A small robot runs on wheels with an O-ring as tyre. The inner half of each wheel exists already; design the outer half, which traps the tyre and can be taken off to change it. Measure z outward from the tyre's middle plane.

- The inner half ends at z = 0. Its central spigot is 7.96 mm across and ends at z = 3.25. Its half of the tyre seat is 24 mm in diameter, with a 27 mm flange that begins at z = -1.5.
- It has four holes on a 9.5 mm radius, 90° apart: two opposite M2 threads, and two countersunk 2.2 mm holes whose M2 screws reach z = 2.75.
- Tyre: O-ring 22 × 3 mm.
- Load on a wheel: up to 4 N of weight, 0.1 N m at peak.
- Nothing may stand beyond z = 8.
- Damp floor with bedding. Ten are needed a year.

To run true, the tyre seat must be concentric with the spigot. I turn bore and seat in one chucking, from 6061-T6 aluminium. The 8 mm bore has 0.04 mm of play on the spigot and a lead-in.

The 24 mm seat continues the inner half's seat for 1.5 mm. A 27 mm flange then closes a groove 3 mm wide, the width of the cord before it is stretched. On the 24 mm seat the cord thins to 2.9 mm, so the tyre's outside is 29.8 mm and the flange stays 1.4 mm off the floor, less what the weight flattens. The ring is 3.25 mm thick and ends flush with the spigot.

The hole pattern mirrors the inner half: two countersunk clearance holes over its threads, and two M2 threads for the screws that come through it. The four screws share the drive: 0.1 N m / 9.5 mm / 4 = 2.6 N each. Two of them have their heads on the inner side, so the tyre is changed with the wheel off the robot.

The part in FreeCAD (millimetres):

```python
"""Wheel ring."""

import math
import FreeCAD as App
import Part
from FreeCAD import Vector

CLEAR = {1.6: 1.8, 2: 2.2}
SINK = {1.6: 3.2, 2: 4.5}
LEAD_IN = 0.3
WHEEL_D = 27
WHEEL_HALF = 3.25
TYRE_BORE = 24
TYRE_CORD = 3
SPIGOT_D = 8
WHEEL_SCREW_R = 9.5
WHEEL_SCREWS = [(WHEEL_SCREW_R * math.cos(math.radians(a)), WHEEL_SCREW_R * math.sin(math.radians(a))) for a in (135, 315, 45, 225)]
Z = Vector(0, 0, 1)


def turned(*profile):
    """A profile of (radius, z), revolved about z."""
    points = [Vector(r, 0, z) for r, z in profile]
    face = Part.Face(Part.makePolygon(points + points[:1]))
    return face.revolve(Vector(0, 0, 0), Z, 360)


def countersink(shape, spots, out, d, depth, mouth):
    for spot in spots:
        shape = shape.cut(Part.makeCone(mouth / 2, d / 2, (mouth - d) / 2, spot, -out))
        shape = shape.cut(Part.makeCylinder(d / 2, depth, spot, -out))
    return shape


def sunk(shape, spots, out, d, depth):
    """Clearance holes for countersunk screws."""
    return countersink(shape, spots, out, CLEAR[d], depth, SINK[d])


# the bore has a lead-in at z = 0
WHEEL_RING_PROFILE = [(SPIGOT_D / 2 + LEAD_IN, 0), (TYRE_BORE / 2 - 0.3, 0), (TYRE_BORE / 2, 0.3), (TYRE_BORE / 2, TYRE_CORD / 2), (WHEEL_D / 2, TYRE_CORD / 2), (WHEEL_D / 2, WHEEL_HALF - 0.4),
                      (WHEEL_D / 2 - 0.4, WHEEL_HALF), (SPIGOT_D / 2, WHEEL_HALF), (SPIGOT_D / 2, LEAD_IN)]

ring = turned(*WHEEL_RING_PROFILE)
ring = sunk(ring, [Vector(x, y, WHEEL_HALF) for x, y in WHEEL_SCREWS[:2]], Z, 2, WHEEL_HALF)
ring = countersink(ring, [Vector(x, y, WHEEL_HALF) for x, y in WHEEL_SCREWS[2:]], Z, 2, WHEEL_HALF, 3.6)

result = ring
Part.show(result)
```
